Two parallel steel box beams, each 40 mm wide and 70 mm high with 6 mm walls, reach out from a robot's carriage and carry its arms on rails. Their centrelines are 220 mm apart, and their open ends are flush. This piece joins those ends, keeps the rails from spreading and closes the sections against dust. Two steel bars, 24 mm wide and 10 mm thick, lie on the beams' lower inner walls and hold it from behind. When the carriage hits its end stop, the arms can push or pull with about 0.7 kN between the beams. Saddles pass 21 mm above the beams' tops, well clear of the ends. One robot takes one, 200 a year.

A flat plate across both ends does all three jobs. I laser-cut it from 6 mm S235. The two bars are welded to its back and the whole is painted.

At 260 mm wide it ends flush with the beams' outer flanks, and at 73 mm high it stands 1.5 mm proud above and below, which hides small differences in the sawn ends. The corners have a 3 mm radius.

A 92 × 20 mm window lies in the middle, between the beams, so both sections stay closed. The plate is weakest across that window, where 53 mm of height remains: 700 / (53 × 6) = 2.2 MPa. The bars take the load on their undersides, 29 mm below the plate's middle, so it also bends the plate in its own plane. The section modulus there is 6 × (73³ − 20³) / (6 × 73) = 5220 mm³, which adds 700 × 29 / 5220 = 3.9 MPa. The bars' screws sit 16 and 35 mm behind the plate, on average 28.5 mm from the middle of its thickness, so the load bends it out of its plane too. If the beams don't help to keep it straight, that adds 700 × 28.5 / (53 × 6² / 6) = 63 MPa. Together that makes 69 MPa, against a yield strength of 235 MPa. The load would allow thinner sheet, but 6 mm stays flatter when the bars are welded on.

The model, in FreeCAD:

```python
"""Tie plate."""

import FreeCAD as App
import Part
from FreeCAD import Vector

TIE_W, TIE_H, TIE_T, TIE_WINDOW = 260, 73, 6, (92, 20)


def rounded_block(w, h, t, r):
    box = Part.makeBox(w, h, t, Vector(-w / 2, -h / 2, 0))
    corners = [e for e in box.Edges if abs(e.CenterOfMass.z - t / 2) < 1e-6]
    return box.makeFillet(r, corners)


plate = rounded_block(TIE_W, TIE_H, TIE_T, 3)
plate = plate.cut(rounded_block(*TIE_WINDOW, TIE_T, 3))

result = plate
Part.show(result)
```
